- Role: the curved edge of a half-round cooking grate, under its rods. It also keeps the grate in place on its rack.
- Datum: the rack's centre; x away from the grate's straight side; z = 0 at the crown of the rack's ring.
- Ring: 8 mm rod, 250 mm mean radius. A straight 8 mm divider crosses it at x = 0, level with the ring, and the other half grate lies beyond.
- Fifteen 5 mm rods run parallel to the divider, from x = 8 to x = 232; all but one lie on the ring. They are joined to the top of this part.
- A 6 mm square bar under the rods, at right angles to them, ends against this part and is cut to suit.
- Two rack bars pass below, their tops at z = −8.
- The grate may shift by 3 mm at most.
- Food contact at up to 400 °C; 4,000 a year.

The rods carry the food to the ring, so this hoop mainly ties and locates them. I make it from 6 mm stainless 304 rod, uncoated because of heat and food, and passivated.

Its mean radius is 241 mm. The outside, at 244 mm, drops inside the ring's 246 mm and leaves 2 mm of play. The radius also exceeds the last rod's 232 mm, so every rod crosses the hoop and can be welded to it.

The hoop is a half ring with open ends, which stop 5 mm from the centre line. The divider's surface is at 4 mm, so the grate can shift only 1 mm that way. Each half therefore stays put without the other.

Hanging 6 mm below the rods, it clears the rack's bars by 2 mm. One rolled arc, cut to length, needs no tool of its own.

The part in CadQuery (millimetres):

```python
"""Grate hoop. Here z = 0 is the hoop's mid-height, 3 mm below the crown of the rack's ring."""

from math import asin, degrees
import cadquery as cq

rack_wire = 8
half_x = rack_wire / 2 + 1  # where the hoop's ends stop, 1 mm clear of the divider
grate_hoop_r = 241
grate_hoop_d = 6

hoop_cut = degrees(asin(half_x / grate_hoop_r))

rod = (
    cq.Workplane("XZ")
    .center(grate_hoop_r, 0)
    .circle(grate_hoop_d / 2)
    .revolve(180 - 2 * hoop_cut, (-grate_hoop_r, 0, 0), (-grate_hoop_r, 1, 0))
    .rotate((0, 0, 0), (0, 0, 1), hoop_cut - 90)
)

result = rod
```
